Inside an actuator's switch room, a small frame needs its top member. It steadies the end of a slowly turning cam shaft and carries a potentiometer and a circuit board.

All positions are from the shaft axis, x right and z up. Two standoffs with M4 tapped ends support it at (−38, 0) and (26, 0). The shaft turns in a flanged polymer bush at (0, 0), 8 mm outside, with a 3 mm barrel beyond its flange. The potentiometer sits at (−21.6, 0), where its pinion meshes with a gear on the shaft. Its threaded neck is 10 mm across and 8 mm long, with a nut 5 mm high. Four press-in spacers for the board, 4.2 mm seats, go at (−3.5, ±14) and (38.5, ±14).

The cover leaves 45 mm to the left, 53 mm to the right and at least 45 mm up and down. Loads are only gear and shaft drag. Make 3,000 a year in a dry space.

Everything fastens in one plane, so a flat blank is enough. It is laser-cut from DC01 steel and zinc plated, with no bends.

The bush barrel and the potentiometer both settle the thickness at 3 mm. The barrel is 3 mm long, and an 8 mm neck less a 5 mm nut leaves 3 mm.

The outline is 87 × 40 mm with 4 mm corners, just enough to surround the outer holes. At least 2.7 mm of metal remains beside the left post hole.

The bush hole is 8 mm for a press fit, and the potentiometer's is 10.15 mm. The post holes are 4.5 mm, so the plate can shift slightly on its M4 screws. The bush first centres it on the shaft, then the screws are tightened, and the shaft does not bind. The bush and spacer seats are finished in a jig, because a laser edge is too rough for a press fit.

The model, in FreeCAD:

```python
"""Frame top, drawn flat: y points up here, and the shaft axis stands at x = 0, y = 94."""

import FreeCAD as App
import Part
from FreeCAD import Vector

CLEAR = {3: 3.4, 4: 4.5, 5: 5.5, 6: 6.6}
AXIS_Z = 94
FRAME_T = 3
POSTS = [(-38, AXIS_Z), (26, AXIS_Z)]
TOP_SIZE = (-43, 44, AXIS_Z - 20, AXIS_Z + 20)
CAM_BUSH = (6, 8, 4, 12, 1)
SENSOR_MODULE = 0.6
SENSOR_TEETH = 54
SENSOR_PINION_TEETH = 18
POT_X = -SENSOR_MODULE * (SENSOR_TEETH + SENSOR_PINION_TEETH) / 2
POT_NECK_D = 10
BOARD = (50, 36, 1.6)
BOARD_X = 17.5
BOARD_HOLE_IN = 4
SPACER_D = 4.2
BOARD_HOLES = [(a * (BOARD[0] / 2 - BOARD_HOLE_IN), b * (BOARD[1] / 2 - BOARD_HOLE_IN)) for a in (-1, 1) for b in (-1, 1)]


def panel(u0, u1, v0, v1, r):
    box = Part.makeBox(u1 - u0, v1 - v0, FRAME_T, Vector(u0, v0, 0))
    corners = [e for e in box.Edges if abs(e.CenterOfMass.z - FRAME_T / 2) < 1e-6]
    return box.makeFillet(r, corners)


def disc(centre, d):
    return Part.makeCylinder(d / 2, FRAME_T + 2, Vector(centre[0], centre[1], -1))


BOARD_SCREWS = [(BOARD_X + u, AXIS_Z + v) for u, v in BOARD_HOLES]
TOP_HOLES = [*((p, CLEAR[4]) for p in POSTS), ((POT_X, AXIS_Z), POT_NECK_D + 0.15)]

# Its bush centres it on the cam shaft before the posts' screws are tightened
plate = panel(*TOP_SIZE, 4)
plate = plate.cut([disc((0, AXIS_Z), CAM_BUSH[1]), *(disc(p, d) for p, d in TOP_HOLES), *(disc(p, SPACER_D) for p in BOARD_SCREWS)])

result = plate
Part.show(result)
```
